- Outer part of a prosthetic little finger, from middle joint to tip; its pad should face the object as the finger curls.
- Datum: middle joint's axis; z to the tip, y to the palm.
- It turns 90° on a 2 mm pin between two cheeks 9.5 mm apart.
- A 3.04 mm thick link pulls it round by a 2 mm pin at y 2.65, z 2.35, fixed in this part.
- Open stop: a face of the neighbouring segment at z −4.2, behind y −3.2. In its middle a rib 3.8 mm wide stands on to z −0.8, behind y −3.6, and carries the spring's eye on a 1 mm fin.
- A tension spring, 2.5 mm outside, comes from y −2.6, z 2.6 and hooks on at y −1.1, z 18. The hook, 2 mm inside, is drawn on from the back after assembly.
- A bonded rubber pad covers palm side and end. Its seat is an arc of radius 6 mm about y 1.3, z 39.6, running straight to a shoulder at y 5.2, z 29.
- Load: 7 N on the pad toward the back, at z 33.
- 40 a year.

A third finger joint would need its own link, so the end is one ABS print with a fixed bend of about 15° toward the palm. That turns the pad to the object. The layers run lengthwise.

A 9 mm tongue fits between the cheeks with 0.25 mm a side. The joint pin runs in a 2.03 mm hole and the link's pin is pressed into 1.98 mm. A 3.5 mm slot in the middle of the tongue takes the link.

The push makes 7 × 33 = 231 N mm. A square heel lands on the stop about 4.2 mm behind the pin with 55 N, roughly 6 MPa, and spares the link.

The spring lies in a 2.9 mm groove that opens into a window in the back, 8.6 × 18.4 mm. There the hook can be pulled over a 1 mm bar with tweezers. The body is 13.4 mm wide. It prints window up, and the round end is left bare for the pad.

CAD program (CadQuery, mm):

```python
"""Little outer."""

import math
import cadquery as cq

PIN_TIGHT = 1.98
PIN_FREE = 2.03
PILOT = 1.6
LEAD_IN = 0.3
PLAY = 0.25  # between printed faces
BAR_T = 3.3
LINK_T = 3.04
LONG_OUTER = 55
SLOT_W = BAR_T / 2 + PLAY  # half the rib in the middle of the neighbour's stop
CURL = (2.65, 2.35)  # the link's pin in the outer segment
TANG_W = 4.5
WINDOW_W, WINDOW_Z, WINDOW_FLOOR = 4.3, (14.3, 32.7), 3
GROOVE_W = 1.45  # half the slot from the middle joint to the window
BEND_Z, BACK_SLOPE, PAD_SLOPE = 26, 17, 14  # the fixed bend of the fingertip
HEEL_Z, STOP_GAP = -4.2, 0.05  # the middle joint's open stop
HOOK = (-1.1, 18)  # return spring: eye in the window
HOOK_EYE, HOOK_BAR = 0.7, 1  # each hook, 2 inside, closes round a bar this square
PAD_FROM = (7.4, -18)
PAD_SEAT = (3.5, 6)
PAD_NAIL = -1.4


def tip_place(length):
    """The end of an outer segment. All four ends are alike, and lie on the slope of the fixed bend."""
    return cq.Vector(0, (length - LONG_OUTER) * math.tan(math.radians((BACK_SLOPE + PAD_SLOPE) / 2)), length)


def rim(wheel, angle):
    x, y, r = wheel
    return x + r * math.cos(math.radians(angle)), y + r * math.sin(math.radians(angle))


def outline(work, *corners):
    """A wire drawn anticlockwise like a belt: (u, v) is a sharp corner, (u, v, r) the centre of an arc, hollow if r < 0."""
    wheels = [(*c, 0)[:3] for c in corners]
    following = wheels[1:] + wheels[:1]
    normals = [
        math.degrees(math.atan2(b[1] - a[1], b[0] - a[0]) - math.acos((a[2] - b[2]) / math.dist(a[:2], b[:2])))
        for a, b in zip(wheels, following)
    ]
    work = work.moveTo(*rim(wheels[0], normals[-1]))
    for k, (a, b) in enumerate(zip(wheels, following)):
        before, after = normals[k - 1], normals[k]
        if a[2]:
            turn = (after - before) % 360 - (360 if a[2] < 0 else 0)
            work = work.threePointArc(rim(a, before + turn / 2), rim(a, before + turn))
        work = work.lineTo(*rim(b, after))
    return work.close()


def slab(points, half):
    """A polygon seen from the side, extruded to both sides of the middle."""
    return cq.Workplane("YZ").polyline(points).close().extrude(half, both=True)


def block(xs, ys, zs):
    return (
        cq.Workplane("XY", origin=(xs[0], ys[0], zs[0]))
        .box(xs[1] - xs[0], ys[1] - ys[0], zs[1] - zs[0], centered=False)
    )


def cross_bore(yz, half, d):
    """A hole along x with a lead-in chamfer at both ends."""
    r = d / 2
    return (
        cq.Workplane("XY", origin=(0, *yz))
        .polyline([(-half, 0), (-half, r + LEAD_IN), (-half + LEAD_IN, r),
                   (half - LEAD_IN, r), (half, r + LEAD_IN), (half, 0)])
        .close()
        .revolve(360, (0, 0, 0), (1, 0, 0))
    )


def section(z, w, back, palm, rx, ry, cx, cy):
    """A level section: a back, two flanks and a palm side, joined by four rounded corners."""
    def corner(p, apex, q):
        return [p, *([u + 0.55 * (v - u) for u, v in zip(end, apex)] for end in (p, q)), q]

    xb, xc = w - rx, w - cx
    curves = [
        [(-xb, back), (0, back), (xb, back)],
        corner((xb, back), (w, back), (w, back + ry)),
        [(w, back + ry), (w, palm - cy)],
        corner((w, palm - cy), (w, palm), (xc, palm)),
        [(xc, palm), (xc / 3, palm), (-xc / 3, palm), (-xc, palm)],
        corner((-xc, palm), (-w, palm), (-w, palm - cy)),
        [(-w, palm - cy), (-w, back + ry)],
        corner((-w, back + ry), (-w, back), (-xb, back)),
    ]
    return cq.Wire.assembleEdges([cq.Edge.makeBezier([cq.Vector(*p, z) for p in curve]) for curve in curves])


def skin(rows, count):
    """A loft through sections at even steps, on curves that pass through the rows without overshooting them."""
    steps = [math.hypot(b[0] - a[0], max(abs(v - u) for u, v in zip(a[1:4], b[1:4]))) for a, b in zip(rows, rows[1:])]
    rates = [[(v - u) / h for u, v in zip(a, b)] for a, b, h in zip(rows, rows[1:], steps)]
    slopes = [
        rates[0],
        *([2 * p * q / (p + q) if p * q > 0 else 0 for p, q in zip(a, b)] for a, b in zip(rates, rates[1:])),
        rates[-1],
    ]
    sections = []
    for i in range(count):
        s, k = i * sum(steps) / (count - 1), 0
        while k < len(steps) - 1 and s > steps[k]:
            s, k = s - steps[k], k + 1
        t, h = s / steps[k], steps[k]
        sections.append(section(*[
            (1 + 2 * t) * (1 - t) ** 2 * a + t * (1 - t) ** 2 * h * p + t * t * (3 - 2 * t) * b + t * t * (t - 1) * h * q
            for a, b, p, q in zip(rows[k], rows[k + 1], slopes[k], slopes[k + 1])
        ]))
    return cq.Solid.makeLoft(sections)


def outer_skin(length):
    def bent_row(run, w, drop, lift, rx, ry, r, shift=cq.Vector(0, 0, 0)):
        back = -4.2 + run * math.tan(math.radians(BACK_SLOPE)) + drop
        pad = 7 + run * math.tan(math.radians(PAD_SLOPE)) - lift
        return BEND_Z + run + shift.z, w, back + shift.y, pad + shift.y, rx, ry, r

    shift = tip_place(length) - tip_place(LONG_OUTER)
    end = [
        (10, 6.6, 0, 0, 5.6, 5.5, 3.3),
        (4.5, 6.3, 0, 1.7, 5.3, 4.7, 3),
        (1.5, 5, 0.1, 4.2, 4, 2.9, 2.1),
        (0, 2.5, 0.7, 6.7, 1.6, 1.1, 0.8),
    ]
    rows = [
        (-6, 6.7, -5.6, 7, 5, 4.5, 3),
        (5, 6.7, -5.6, 7.5, 5.4, 5, 3),
        (15, 6.7, -5.2, 7, 5.7, 5.6, 3.3),
        (BEND_Z - 2, 6.7, -4.6, 6.8, 5.7, 5.6, 3.3),
        bent_row(3, 6.7, 0, 0, 5.7, 5.6, 3.3),
        *[bent_row(LONG_OUTER - BEND_Z - short, *sizes, shift) for short, *sizes in end],
    ]
    return skin([(z, w, y0, y1, rx, ry, min(r, rx), r) for z, w, y0, y1, rx, ry, r in rows], 28)


def pad_outline(work):
    """The rubber's share of a fingertip, from the side."""
    (y, z), (centre, r) = PAD_FROM, PAD_SEAT
    return outline(work, (y, z), (20, z), (20, 2), (0, 2), (0, PAD_NAIL), (centre, PAD_NAIL - r, -r))


length = 47

heel, (y, z) = HEEL_Z + STOP_GAP, HOOK
eye = [(z + 1.1 - HOOK_EYE, 1.1), (z + 4.5, 2.1), (z + 7, 1.9), (z + 4.5, 2.1)]

part = cq.Workplane(obj=outer_skin(length))

# its square heel lands on the proximal segment, and takes a push on the open finger off the link
part = part.intersect(
    outline(cq.Workplane("YZ"), (-9, heel), (-2.7, heel), (0, 0, 4.9), (5.5, -1.5), (9, 6), (20, 6), (20, 70), (-9, 70))
    .extrude(9, both=True)
)

# flats for the cheeks of the proximal segment
flat = (
    cq.Workplane("YZ", origin=(TANG_W, 0, 0))
    .polyline([(-8, -8), (12, -8), (12, 18), (4, 15), (0, 12), (-3.2, 6.1), (-8, 6.1)])
    .close()
    .extrude(9 - TANG_W)
)
part = part.cut(flat).cut(flat.mirror("YZ"))

part = (
    part
    .cut(slab([(-8, -8), (12, -8), (12, -2), (-2, -2), (-3, -0.6), (-8, -0.6)], SLOT_W + PLAY))
    .cut(slab([(-8, -8), (12, -8), (12, 5.4), (0, 5.4), (0, -0.6), (-8, -0.6)], LINK_T / 2 + PLAY))
    .cut(slab([(-8, -2), (0.3, -2), (1.2, WINDOW_Z[0] + 1), (-8, WINDOW_Z[0] + 1)], GROOVE_W))
    .cut(block((-GROOVE_W, GROOVE_W), (0, 2.6), (6.6, 11.5)))
    .cut(block((-WINDOW_W, WINDOW_W), (-9, WINDOW_FLOOR), WINDOW_Z).edges("|Y").fillet(0.5))
)

# the eye that takes the spring's hook
eye_plane = cq.Workplane("XZ", origin=(0, WINDOW_FLOOR, 0))
eye_depth = WINDOW_FLOOR + HOOK_BAR / 2 - y
part = (
    part
    .union(outline(eye_plane, *[(0, at, r + HOOK_BAR) for at, r in eye]).extrude(eye_depth))
    .cut(
        outline(cq.Workplane("XZ", origin=(0, WINDOW_FLOOR, 0)), *[(0, at, r) for at, r in eye])
        .extrude(eye_depth)
    )
    .cut(block((-0.8, 0.8), (y + HOOK_BAR / 2, WINDOW_FLOOR), (z - 2, z + 1)))
)

part = (
    part
    .cut(pad_outline(cq.Workplane("YZ", origin=tip_place(length).toTuple())).extrude(9, both=True))
    .cut(cross_bore((0, 0), TANG_W, PIN_FREE))
    .cut(cross_bore(CURL, TANG_W, PIN_TIGHT))
    .cut(cross_bore((4.4, 10.4), TANG_W, PILOT))
)

result = part
```
